This is the front quarter of the slotted deck of a bench training station. Datum: the plank's middle, x along it, y to the rear.

- The next plank begins at y = 50, and its top and underside, 25 mm apart, must be flush with this one.
- End strips cover the ends at x = ±453. Each is held here by one M3 screw from above, at x = ±438, y = 0.
- Units are fixed anywhere along y = ±25, above and below, with M4 nuts made for 6 mm slots (lips 2 thick, nut body 10 wide, 7 deep).
- A console on top is screwed on from below with M4 cap screws at x = 11, 67, 123 and 179, y = -25. No head may stand out underneath.
- A blow on the console can pull 1,700 N on one of these screws.
- Indoor use; 60 a year.

Slots along the whole length, on both faces, call for an extruded section. I saw it from 6063-T6 profile to 906 mm and anodise it. The section is hollow with 2 mm walls, and webs stand under the slots and in the middle.

The M3 end screws need more thread than a 2 mm wall gives. A solid boss, 7 wide and 11 deep, therefore runs along the middle of the top, and takes a thread 7 mm deep.

The console's screws enter through the lower slot. Its 6 mm mouth won't pass a 7 mm head, so I open it to 8 mm at the four places, down to the slot's floor. The 4 mm head then sits sunk in the 7 mm depth, and a 4.5 mm hole goes on through to the top. Under the head, 1,700 N on 22.6 mm² is 75 N/mm², which the alloy bears. But the slot's floor is only 2 mm thick, and the hole cuts the web behind it, so this place needs a pull test.

The model, in CadQuery:

```python
"""Front plank. The console is screwed on from below, through its first slot."""

import math

import cadquery as cq

PITCH = {3: 0.5, 4: 0.7, 5: 0.8, 6: 1.0}
CLEAR = {3: 3.4, 4: 4.5, 5: 5.5}
CBORE = {3: 6.0, 4: 8.0, 5: 9.0}
DECK_L, PLANK_W, PLANK_T, PLANKS = 910, 100, 25, 4
PLANK_WALL, PLANK_BOSS_W, PLANK_BOSS_H, PLANK_LINE = 2, 7, 11, 8  # chambers and webs
SLOT_PITCH, SLOT_W, SLOT_LIP, SLOT_ROOM, SLOT_DEPTH = 50, 6, 2, 11, 7
SLOT = [SLOT_PITCH / 2 + i * SLOT_PITCH for i in range(2 * PLANKS)]
STRIP_T = 2
STRIP_SCREW = 17
PLANK_L = DECK_L - 2 * STRIP_T
CONSOLE_X = 450
CONSOLE_SCREWS = (16, 72, 128, 184)
UP = (0, 0, 1)
DOWN = (0, 0, -1)
RIGHT = (1, 0, 0)


def section():
    """The plane of the plank's section, at its left end."""
    return cq.Workplane("YZ", origin=(-PLANK_L / 2, 0, 0))


def make_deck_plank():
    half, top, wall = PLANK_W / 2, PLANK_T / 2, PLANK_WALL
    chambers = (
        section().rect(PLANK_W - 2 * wall, PLANK_T - 2 * wall).extrude(PLANK_L)
        .cut(
            section().rarray(SLOT_PITCH, PLANK_T, 2, 2)
            .rect(SLOT_ROOM + 2 * wall, 2 * (SLOT_DEPTH + wall)).extrude(PLANK_L)
        )
        .cut(section().rarray(SLOT_PITCH / 2, 1, 3, 1).rect(wall, PLANK_T).extrude(PLANK_L))
        .cut(section().center(0, top).rect(PLANK_BOSS_W, 2 * PLANK_BOSS_H).extrude(PLANK_L))
    )
    slots = section().rarray(SLOT_PITCH, PLANK_T, 2, 2).rect(SLOT_W, 2 * SLOT_DEPTH).extrude(PLANK_L)
    rooms = (
        section().rarray(SLOT_PITCH, PLANK_T - SLOT_LIP - SLOT_DEPTH, 2, 2)
        .rect(SLOT_ROOM, SLOT_DEPTH - SLOT_LIP).extrude(PLANK_L)
    )
    lines = (
        section().pushPoints([(-half, top - PLANK_LINE), (half, top - PLANK_LINE)])
        .polygon(4, 0.9 * math.sqrt(2)).extrude(PLANK_L)
    )
    return (
        cq.Workplane("XY").box(PLANK_L, PLANK_W, PLANK_T)
        .edges("|X").fillet(0.8)
        .cut(chambers).cut(slots).cut(rooms).cut(lines)
        .copyWorkplane(cq.Workplane(cq.Plane((0, 0, top), RIGHT, UP)))
        .rarray(DECK_L - 2 * STRIP_SCREW, 1, 2, 1)
        .cboreHole(3 - PITCH[3], 3, 7, 8.5)
    )


result = (
    make_deck_plank()
    .copyWorkplane(cq.Workplane(cq.Plane((0, SLOT[0] - PLANK_W / 2, -PLANK_T / 2), RIGHT, DOWN)))
    .pushPoints([(CONSOLE_X + x - DECK_L / 2, 0) for x in CONSOLE_SCREWS])
    .cboreHole(CLEAR[4], CBORE[4], SLOT_DEPTH, PLANK_T)
)
```
